This plate closes the back of a robot's grease-filled gear case and carries the motor, whose pinion must mesh correctly with a gear on the main axis. Coordinates are from that axis, x up, in mm.

The motor axis is at (-62, 0): pilot 50, four M4 on a 70 circle at 45°, 1.3 kg, 1.9 N m peak. The pinion is 49 across and is fitted to the motor first. A turning 25 mm sleeve passes through on the main axis and runs in a 25 x 35 x 6 lip seal. It is pushed in from the gear side.

The case has 4 mm dowels at (-45, ±38). Its M4 threads are on R49 at 0, ±60 and ±118°, and on R35 round (-66, 0) at ±93 and 180°. The plate passes an opening made of circles R56 and, 66 lower, R44. Plate and motor flange are bedded in liquid gasket. We make 1,000 a year.

The plate's real task is the 62 mm between two axes. It is 8 mm S235, laser cut to shape. Then motor pilot, seal seat and dowel holes are cut in one set-up, so their spacing doesn't depend on reclamping. Zinc plating protects it.

The thickness comes from the seal: 6 mm of seat and a 2 mm shoulder behind it. The seat opens to the gear side, so the entering sleeve pushes the seal against the shoulder, not out of its seat. It also gives the motor's M4 screws 8 mm of thread in steel, of which they fill 7.

The motor's hole is 50.04 mm, and the 49 mm pinion passes through it. Motor and pinion can therefore come off together while the plate stays sealed. The outline, R54 and R42, clears the opening by 2 mm. Eight 4.5 mm holes surround both gear rooms and press the joint evenly.

The part in CadQuery (millimetres):

```python
"""J4 motor plate."""

import math
import cadquery as cq

LEAD_IN = 0.5
CLEARANCE = {3: 3.4, 4: 4.5, 5: 5.5, 6: 6.6, 8: 9, 10: 11, 12: 13.5, 16: 18}


def polar(r, angle, centre=(0, 0)):
    return centre[0] + r * math.cos(math.radians(angle)), centre[1] + r * math.sin(math.radians(angle))


def ring(pcd, count, start=0, centre=(0, 0)):
    return [polar(pcd / 2, start + 360 * k / count, centre) for k in range(count)]


J4_MOTOR_PILOT, J4_MOTOR_PCD, J4_MOTOR_SCREW = 50, 70, 4
J4_GEAR_MODULE, J4_GEAR_TEETH, J4_PINION_TEETH = 1, 77, 47  # this pinion passes the pilot of its motor
FIT = 0.04  # play on the diameter of a pilot
DOWEL_PLAY = 0.02  # a dowel is pressed into one piece and slides into the other
J4_OFFSET = J4_GEAR_MODULE * (J4_GEAR_TEETH + J4_PINION_TEETH) / 2
J4_BODY_R = (54, 42)
J4_SPAN = 66
J4_PLATE_T = 8
J4_SLEEVE, J4_SEAL, J4_PLATE_R = (25, 21, 172), (25, 35, 6), 49
J4_PLATE_DOWEL_D = 4
J4_PLATE_DOWELS = [(-45, 38), (-45, -38)]  # they set the gears' centres
J4_PLATE_SCREW = 4
J4_PLATE_SCREWS = [polar(J4_PLATE_R, a) for a in (0, 118, -118)] + [polar(35, a, (-J4_SPAN, 0)) for a in (93, 180, -93)]  # with the harness screws, eight round both gear rooms
HARNESS_SCREWS = [polar(J4_PLATE_R, a) for a in (60, -60)]
J4_MOTOR_SCREWS = ring(J4_MOTOR_PCD, 4, 45, (-J4_OFFSET, 0))


def hull(r0, r1, span):
    """Two circles and their tangents: r0 at the origin, r1 at span along -X."""
    a, far = 180 - math.degrees(math.acos((r0 - r1) / span)), (-span, 0)
    return (
        cq.Workplane("XY")
        .moveTo(*polar(r0, -a))
        .threePointArc((r0, 0), polar(r0, a))
        .lineTo(*polar(r1, a, far))
        .threePointArc((-span - r1, 0), polar(r1, -a, far))
        .close()
    )


plate = (
    hull(*J4_BODY_R, J4_SPAN)
    .extrude(J4_PLATE_T)
    .copyWorkplane(cq.Workplane("XY", origin=(0, 0, J4_PLATE_T)))
    .pushPoints(J4_PLATE_SCREWS + HARNESS_SCREWS)
    .hole(CLEARANCE[J4_PLATE_SCREW])
    .pushPoints([(-J4_OFFSET, 0)])
    .hole(J4_MOTOR_PILOT + FIT)
    .pushPoints(J4_MOTOR_SCREWS)
    .hole(J4_MOTOR_SCREW)
    .pushPoints(J4_PLATE_DOWELS)
    .hole(J4_PLATE_DOWEL_D + DOWEL_PLAY)
    # the sleeve pushes the seal toward its shoulder
    .pushPoints([(0, 0)])
    .cboreHole(J4_SLEEVE[0] + 4, J4_SEAL[1], J4_SEAL[2])
)

# the chamfered mouth of the seal's seat
plate = plate.edges(cq.selectors.NearestToPointSelector((0, 0, J4_PLATE_T))).chamfer(LEAD_IN)

result = plate
```
